- Half of a clamp that joins a drone's leg strut to its skid. Datum: where the two tubes' axes cross; the clamp parts along the plane of both.
- Skid: 20 mm tube, running through.
- Strut: 20 mm tube of 1.5 mm wall, square to the skid, its end 12 mm from the skid's axis.
- Screws: two tapping screws, 2.9 x 13 mm, one from each side.
- Worst landing: 328 N straight up on the skid, with the strut leaning 19.5° from upright.
- Students break legs, so it must come apart with hand tools and be cheap to replace.
- Wet grass, grit and sun.
- 2,400 a year, two to a joint.

With 2,400 a year a mould pays, and it pays best if one cavity serves both sides. I make the half so that two of the same kind fit face to face: a screw hole on the left, and on the right a boss for the other half's screw, each 17.5 mm from both axes.

Glass-filled nylon wraps the tubes in walls of 2.5 mm, over 46 mm of the skid and 21 mm of the strut. Each half stops 0.3 mm short of the parting plane, so the screws squeeze the tubes before the halves can touch.

The strut stands on a floor moulded between the tubes. Along it the landing pushes with 328 N × cos 19.5° = 309 N, which is 3.6 MPa on average under the tube's rim. Webs tie the collars to the screws. Outer faces and boss have 1 degree of draft.

The model, in CadQuery:

```python
"""Tee half. Two of these clamp a strut to its skid; the screw of each goes into the boss of the other."""

import math
import cadquery as cq


def tan(degrees):
    return math.tan(math.radians(degrees))


TAPPING_PILOT = 2.4
TAPPING_CLEAR = 3.2
DRAFT = 1
BOSS_D = 6.5
LEG_D = 20
COLLAR_D = 25
HALF_GAP = 0.3
HALF_T = 3.8
TEE_L, TEE_H, TEE_SCREW, TEE_FLOOR, TEE_BOSS = 46, 33, 17.5, 12, 10

TEE_SEAT, TEE_PILOT = (-TEE_SCREW, TEE_SCREW), (TEE_SCREW, TEE_SCREW)


def tee_troughs(past):
    """The skid along x, and the strut along y on a floor that leans by the draft."""
    low, high, end = -1, LEG_D / 2 + 1, TEE_H + past
    beyond_floor = (
        cq.Workplane("YZ")
        .polyline([
            (TEE_FLOOR + (low - LEG_D / 2) * tan(DRAFT), low),
            (end, low),
            (end, high),
            (TEE_FLOOR + (high - LEG_D / 2) * tan(DRAFT), high),
        ])
        .close()
        .extrude(LEG_D, both=True)
    )
    strut = cq.Workplane("XZ").circle(LEG_D / 2).extrude(-(end + 1)).intersect(beyond_floor)
    skid = cq.Workplane("YZ", origin=(-TEE_L / 2 - past, 0, 0)).circle(LEG_D / 2).extrude(TEE_L + 2 * past)
    return strut.union(skid)


web = [(TEE_L / 2 - 0.5, 0), (TEE_L / 2 - 0.5, TEE_SCREW + 2), (LEG_D / 2, TEE_H - 1)]
parting = cq.Workplane("XY", origin=(0, 0, HALF_GAP))

half = (
    cq.Workplane("YZ", origin=(-TEE_L / 2, 0, 0))
    .circle(COLLAR_D / 2)
    .extrude(TEE_L)
    .union(cq.Workplane("XZ").circle(COLLAR_D / 2 - 0.01).extrude(-TEE_H))
    .intersect(parting.rect(TEE_L, 2 * TEE_H).extrude(COLLAR_D, taper=DRAFT))
    .union(
        parting.polyline(web + [(-x, y) for x, y in web[::-1]])
        .close()
        .extrude(HALF_T - HALF_GAP, taper=DRAFT)
    )
    .union(
        parting.pushPoints([TEE_PILOT])
        .circle(BOSS_D / 2)
        .extrude(TEE_BOSS - HALF_GAP, taper=DRAFT)
    )
    .cut(cq.Workplane("XY").pushPoints([TEE_SEAT]).circle(TAPPING_CLEAR / 2).extrude(HALF_T))
    .cut(
        cq.Workplane(
            obj=cq.Solid.makeCone(
                TAPPING_PILOT / 2 + 0.06, TAPPING_PILOT / 2 - 0.06, TEE_BOSS, cq.Vector(*TEE_PILOT, 0)
            )
        )
    )
    .cut(tee_troughs(1))
)

result = half
```
